In a small steering servo, the motor pinion drives this wheel at 4:1. The pinion has 12 teeth, module 0.3, 20 degree pressure angle, profile shift +0.45 and 0.02 mm thinned teeth. It is 2.2 mm wide, and its axis is 9 mm from the wheel's.

The wheel sits fast on a knurled steel spigot, 2.82 mm in diameter and 1.2 mm long, between a shoulder and a thrust flange; it may not stand proud of the spigot. The walls that it is lowered past leave a 14.9 mm circle. At stall the motor gives 7.5 mN m; running, it turns at 18,700 rpm. The gear room is greased. Make 20,000 a year.

A 4:1 ratio on 12 teeth means 48 teeth, and 0.3 × 60 / 2 gives the 9 mm centres. The pinion's shift of +0.45 is matched by −0.45 here, which leaves the centres unchanged. The tip diameter is 14.7 mm, inside the 14.9 mm circle.

Stall brings 30 mN m, or 4.2 N at the teeth. Over the 1.2 mm width that is 4.2 / (1.2 × 0.3 × 0.3) = 39 MPa, so free-cutting brass C360 is enough and needs no hardening. The blank is turned from bar and reamed, and the teeth are hobbed.

The bore is 2.80 mm, a 0.02 mm press on the spigot, whose knurl bites into the brass. Both mouths have the same 0.15 mm chamfer, so the wheel can go on either way round. The teeth are thinned by 0.02 mm for backlash.

CAD program (build123d, mm):

```python
"""First wheel."""

import math
from collections import namedtuple
from build123d import *

Gear = namedtuple("Gear", "module teeth shift width backlash")
PRESSURE_ANGLE = 20
BACKLASH = 0.02
WHEEL_1 = Gear(0.3, 48, -0.45, 1.2, BACKLASH)
EDGE = 0.15  # chamfer at each mouth of the bore
HUB_1_D = 2.8


def tip_d(gear):
    return gear.module * (gear.teeth + 2 + 2 * gear.shift)


def root_d(gear):
    return gear.module * (gear.teeth - 2.5 + 2 * gear.shift)


def polar(radius, angle, x=0.0):
    return x + radius * math.cos(angle), radius * math.sin(angle)


def gear_outline(gear):
    """Involute teeth, the first on +x."""
    pressure = math.radians(PRESSURE_ANGLE)
    pitch_r = gear.module * gear.teeth / 2
    base_r, root_r, tip_r = pitch_r * math.cos(pressure), root_d(gear) / 2, tip_d(gear) / 2
    thickness = gear.module * (math.pi / 2 + 2 * gear.shift * math.tan(pressure)) - gear.backlash

    def half_angle(r):
        roll = math.acos(min(base_r / r, 1))
        return thickness / (2 * pitch_r) + math.tan(pressure) - pressure - math.tan(roll) + roll

    foot_r = max(base_r, root_r)
    radii = [foot_r + (tip_r - foot_r) * (k / 4) ** 1.5 for k in range(5)]
    step, edges = 2 * math.pi / gear.teeth, []
    for n in range(gear.teeth):
        rise, fall = ([polar(r, n * step + side * half_angle(r)) for r in radii] for side in (-1, 1))
        left, right, following = (polar(root_r, n * step + a) for a in (-half_angle(root_r), half_angle(root_r), step - half_angle(root_r)))
        edges += [Edge.make_spline(rise), Edge.make_three_point_arc(rise[-1], polar(tip_r, n * step), fall[-1]), Edge.make_spline(fall[::-1])]
        edges.append(Edge.make_three_point_arc(right, polar(root_r, (n + 0.5) * step), following))
        if root_r < base_r:
            edges += [Edge.make_line(left, rise[0]), Edge.make_line(fall[0], right)]
    return Face(Wire(edges))


def turned(points, x=0.0):
    """The solid that a half section of (radius, z) points sweeps about an upright axis at x."""
    with BuildPart(mode=Mode.PRIVATE) as solid:
        with BuildSketch(Plane.XZ):
            Polygon(*[(x + r, z) for r, z in points], align=None)
        revolve(axis=Axis((x, 0, 0), (0, 0, 1)))
    return solid.part


def bore(d, length, lower=EDGE, upper=EDGE):
    """A through hole from z = 0, chamfered at both mouths."""
    r = d / 2
    return turned([(0, 0), (r + lower, 0), (r, lower), (r, length - upper), (r + upper, length), (0, length)])


gear = WHEEL_1
bore_d = HUB_1_D
mouth = EDGE

with BuildPart() as disc:
    extrude(gear_outline(gear), amount=gear.width, dir=(0, 0, 1))
    add(bore(bore_d, gear.width, mouth, mouth), mode=Mode.SUBTRACT)

result = disc.part
```
